A suction gripper hangs below a robot's tool flange on this part. The flange's face is the datum, to ISO 9409-1: 63 mm across, a 31.5 mm recess 6 mm deep, four M6 threads on a 50 mm circle from 45°, and a 6 mm pin hole on that circle at 0°. The gripper's foot takes a 38 mm round end, whose face lies 182 mm below the datum. It has four 6.6 mm holes on a 24 mm circle from 45°, and two 6.05 mm holes 13 mm either side of the axis. Two hose clamps also grip a 38 mm diameter, 38 and 112 mm down. A hard stop bends the top with 150 N m, and the last joint can twist it with 204 N m. Every kilogram here comes off the payload. 300 a year.

The moment is greatest right under the head, so head and shank are one piece, turned from 6061-T6 bar with no weld there.

The head is 63 mm across and 8 mm thick, with a 31.45 mm pilot. Its four M6 screw heads come within 20 mm of the axis and the shank's radius is 19 mm, so the fillet between can only be 0.8 mm. A 24 mm bore leaves a section modulus of 4,530 mm³, and 150 N m gives 33 MPa. Even tripled at that small fillet, it stays near 100 MPa.

The bore stops 150 mm down. It saves about 0.19 kg and leaves 32 mm of solid end for four M6 threads and two 6 mm dowels. The dowels take the twist: 204 N m over 26 mm is 7.8 kN each, or 218 MPa on 6 × 6 mm, before the screws' friction helps.

CAD program (CadQuery, mm):

```python
"""Stem."""

import cadquery as cq

PILOT_PLAY = 0.05  # off the diameter of a locating spigot
LEAD_IN = 0.5
PITCH = {3: 0.5, 4: 0.7, 5: 0.8, 6: 1, 8: 1.25, 10: 1.5, 12: 1.75, 16: 2, 20: 2.5}
CLEARANCE = {3: 3.4, 4: 4.5, 5: 5.5, 6: 6.6, 8: 9, 10: 11, 12: 13.5}

ISO_FLANGE, ISO_RECESS, ISO_PIN = 63, 31.5, 6  # ISO 9409-1-50-4-M6
ISO_SCREW, ISO_SCREW_COUNT, ISO_CIRCLE, ISO_START = 6, 4, 50, 45
STEM = 38
STEM_LENGTH = 186
STEM_FLANGE = 8
STEM_FILLET = 0.8
STEM_BORE, STEM_HOLLOW, STEM_SOCKET, STEM_SPIGOT, STEM_PIN_DEPTH = 24, 150, 4, 3, 5
STEM_END = STEM_FLANGE - STEM_SOCKET - STEM_LENGTH
# from below, through the foot
END_SCREW, END_SCREW_LENGTH, END_SCREW_COUNT, END_CIRCLE, END_START = 6, 20, 4, 24, 45
STEM_DOWEL, STEM_DOWELS = 6, (-13, 13)  # between those screws; they carry the last joint's torque into the foot


def drill(places, diameter, depth):
    return places.circle(diameter / 2).extrude(depth, combine=False)


def tap(places, size, depth):
    """A blind thread, and the tap drill's hole beyond it."""
    return drill(places, size, depth).union(drill(places, size - PITCH[size], depth + 2 * PITCH[size]))


def ream(places, diameter, depth):
    """A blind dowel hole, and the drill's hole beyond it."""
    return drill(places, diameter, depth).union(drill(places, diameter - 0.2, depth + 0.8))


def make_stem():
    """Head and shank in one piece, since the whole load's moment passes between them. z from the tool face."""
    pilot = (ISO_RECESS - PILOT_PLAY) / 2
    flange = ISO_FLANGE / 2
    shank = STEM / 2
    bore = STEM_BORE / 2
    body = (
        cq.Workplane("XZ")
        .moveTo(bore, 5)
        .lineTo(pilot - LEAD_IN, 5)
        .lineTo(pilot, 5 - LEAD_IN)
        .lineTo(pilot, 0)
        .lineTo(flange - LEAD_IN, 0)
        .lineTo(flange, -LEAD_IN)
        .lineTo(flange, LEAD_IN - STEM_FLANGE)
        .lineTo(flange - LEAD_IN, -STEM_FLANGE)
        .lineTo(shank + STEM_FILLET, -STEM_FLANGE)
        .tangentArcPoint((shank, -STEM_FLANGE - STEM_FILLET), relative=False)
        .lineTo(shank, STEM_END + LEAD_IN)
        .lineTo(shank - LEAD_IN, STEM_END)
        .lineTo(0, STEM_END)
        .lineTo(0, -STEM_HOLLOW)
        .lineTo(bore, -STEM_HOLLOW)
        .close()
        .revolve(360, (0, 0, 0), (0, 1, 0))
    )

    # both planes face into the part
    head = cq.Plane(origin=(0, 0, 0), xDir=(1, 0, 0), normal=(0, 0, -1))
    foot = cq.Plane(origin=(0, 0, STEM_END), xDir=(1, 0, 0), normal=(0, 0, 1))

    iso_screws = cq.Workplane(head).polarArray(ISO_CIRCLE / 2, ISO_START, 360, ISO_SCREW_COUNT)
    iso_pin = cq.Workplane(head).pushPoints([(ISO_CIRCLE / 2, 0)])
    end_screws = cq.Workplane(foot).polarArray(END_CIRCLE / 2, END_START, 360, END_SCREW_COUNT)
    end_dowels = cq.Workplane(foot).pushPoints([(x, 0) for x in STEM_DOWELS])

    return (
        body.cut(drill(iso_screws, CLEARANCE[ISO_SCREW], STEM_FLANGE))
        .cut(ream(iso_pin, ISO_PIN, STEM_PIN_DEPTH))
        .cut(tap(end_screws, END_SCREW, END_SCREW_LENGTH - STEM_SPIGOT - STEM_FLANGE + STEM_SOCKET + 1.5))
        .cut(ream(end_dowels, STEM_DOWEL, STEM_DOWEL))
    )


result = make_stem()
```
